A filter panel in a pool cleaner's basket is held at its top by two sliding bolts, worked with one finger each. Design the bolt.

Distances run outward from the panel's centre line.
- The bolt slides on the panel's flat face, in a guide 12.6 high.
- A fixed post, 6 across and 2.9 high, stands at 100 under a screw and a 9 mm washer. It must also stop the travel, 4 inward from shut.
- The basket's side wall runs from 128.4 to about 131, with a hole 12.6 high and 3.1 deep, from 0.1 below the panel's face to 3 above it.
- A coil spring, 5 outside and 4 inside, pushes the bolt outward with 3 N. It is 14 long when shut, from 56 to 70, and its axis lies 2.6 above the face.
- The bolt should snap in by itself as the panel is pushed home, the side without bolts first.
- It holds about 5 N when a full basket is tipped.
- Wet, gritty, no grease. 80,000 a year.

Little force, much sliding: acetal moves on plastic without grease, and one small injection moulding can hold every function.

The bolt is a flat bar from 70 to 129.9, 12 high and 2.5 thick. That leaves 0.6 in the guide and fits the basket's hole. Shut, it reaches 1.5 into the wall. The 4 of travel clears it with 2.5 to spare.

A slot, 10 × 6.4, runs round the fixed post. Its ends meet the post at 0 and at 4, so the post and its washer guide, retain and stop the bolt at once.

At the inner end a wall stands up to 7.5. A fingertip pulls on it, helped by three low ridges beside it, and on its other side a 3.4 pin, 6 long, keeps the spring in place.

The tip is bevelled by 1.8 × 2.1 on the face that meets the basket first. Pushing the panel home drives the bolt back, and the spring snaps it into the hole. For that the bevel must start short of the wall at 128.4, and it starts at 128.1. A bolt that ended at 131, with a bevel of 2.4 × 1.6, would start it at 128.6, so a flat of 0.1 to 0.2 would land on the basket's edge and stop the panel. That slope would be too flat as well. The bolt rubs under the washer and at its inner end with 2.5 times the push on its tip, and would jam once friction passes 0.17, which wet grit can exceed. The steeper bevel slides up to a friction of 0.27; beyond that, a finger must draw the bolt.

The model, in CadQuery:

```python
"""Catch."""

import cadquery as cq

WALL = 2.5
DRAFT = 0.6
TINY_BOSS = 6
CATCH_PLAY = 0.4
CATCH_X = (70, 129.9)
CATCH_H = 12
CATCH_TRAVEL = 4
CATCH_SCREW_X = 100
SPRING_D = 5
SPRING_WIRE = 0.5


def make_catch():
    inner, tip = CATCH_X
    plate = (
        cq.Workplane("XY", origin=(0, 0, 0.1))
        .moveTo((inner + tip) / 2, 0)
        .rect(tip - inner, CATCH_H)
        .moveTo(CATCH_SCREW_X + CATCH_TRAVEL / 2, 0)
        .slot2D(TINY_BOSS + CATCH_TRAVEL, TINY_BOSS + CATCH_PLAY)
        .extrude(WALL)
    )
    # its lead-in, which starts short of the basket's wall
    lead_in = (
        cq.Workplane("XZ")
        .polyline([(tip - 1.8, 0.1), (tip, 0.1), (tip, 2.2)])
        .close()
        .extrude(CATCH_H, both=True)
    )
    end_wall = (
        cq.Workplane("XY", origin=(inner + 1.3, 0, WALL + 0.1))
        .rect(2.6, CATCH_H)
        .extrude(7.5 - WALL - 0.1, taper=DRAFT)
    )
    ribs = (
        cq.Workplane("XY", origin=(0, 0, WALL))
        .pushPoints([(x + 0.8, 0) for x in (76, 80, 84)])
        .rect(1.6, 10)
        .extrude(4.6 - WALL, taper=DRAFT)
    )
    spring_pin = (
        cq.Workplane("YZ", origin=(inner - 6, 0, SPRING_D / 2 + 0.1))
        .circle((SPRING_D - 2 * SPRING_WIRE - 0.6) / 2)
        .extrude(7)
    )
    return plate.cut(lead_in).union(end_wall).union(ribs).union(spring_pin)


result = make_catch()
```
